A thin aluminium cover closes the cable space in a robot's wrist. The seal between them is yours.

Both joint faces are flat. With the wrist's bend axis as zero and x toward the arm, their outline wraps a circle of radius 125 at (0, 0) and two of radius 36 at (410, ±44). The cover's wall is only 7 mm thick, with bosses 19 mm across at the screws. Five screws hold it, at (-117, 0), (130, ±100) and (428, ±62), so up to 315 mm of edge lies free between them. Steel spacers, 10 mm outside and 2 mm high, stand round the screws and fix the gap.

The joint must keep out oil mist and washing water to IP67 and must not bow the cover. It is opened for cable service. Leads loop inside and must not catch on it. 300 a year.

With up to 315 mm between screws, solid rubber would push the thin edge up midway and leak there. A soft seal avoids that, so I use closed-cell NBR foam, which resists oil and soaks up no water.

It is 3 mm thick. The 2 mm spacers stop the cover, so the foam is always squeezed by a third however hard the screws are pulled.

The ring follows the outline and is 18 mm wide. That covers the cover's wall and leaves foam on both sides of the spacers: at least 3 mm outside and 1.7 inside. The five holes are 10 mm, so the spacers drop in. They lie loose and can't hold the gasket, so the foam is bought with a self-adhesive back and stuck to the wrist's face, where it stays while the cover goes on.

Laser cutting from sheet needs no tool at 300 a year.

The part in CadQuery (millimetres):

```python
"""Cable cover gasket."""

import math
import cadquery as cq


def outline(circles):
    """The closed line drawn anticlockwise round circles (x, y, r); a negative r is a hollow."""
    lines = []
    for (x0, y0, r0), (x1, y1, r1) in zip(circles, circles[1:] + circles[:1]):
        normal = math.atan2(y1 - y0, x1 - x0) - math.acos((r0 - r1) / math.hypot(x1 - x0, y1 - y0))
        nx, ny = math.cos(normal), math.sin(normal)
        lines.append(((x0 + nx * r0, y0 + ny * r0), (x1 + nx * r1, y1 + ny * r1)))
    wire = cq.Workplane("XY").moveTo(*lines[0][0])
    for (_, end), (following, _) in zip(lines, lines[1:] + lines[:1]):
        wire = wire.lineTo(*end).tangentArcPoint(following, relative=False)
    return wire.close()


def grown(circles, by):
    return [(x, y, r + by) for x, y, r in circles]


CABLE_COVER = [(0, 0, 125), (410, -44, 36), (410, 44, 36)]
WRIST_RIM = 18
TILT_COVER_SCREWS = [(-117, 0), *[(x, side * y) for side in (-1, 1) for x, y in ((-70, 95), (20, 117), (112, 108), (236, 90), (292, 47))]]
CABLE_COVER_SCREWS = [TILT_COVER_SCREWS[0], *[(x, side * y) for side in (-1, 1) for x, y in ((130, 100), (428, 62))]]
FOAM, COVER_SPACER = 3, (10, 6.4, 2)  # the cable cover is screwed down on spacers; its closed-cell foam is squeezed by a third, too softly to bow it
rim = CABLE_COVER
screws = CABLE_COVER_SCREWS
hole = COVER_SPACER[0]
thickness = FOAM

result = (
    outline(rim)
    .extrude(thickness)
    .cut(outline(grown(rim, -WRIST_RIM)).extrude(thickness))
    .cut(cq.Workplane("XY").pushPoints(screws).circle(hole / 2).extrude(thickness))
)
```
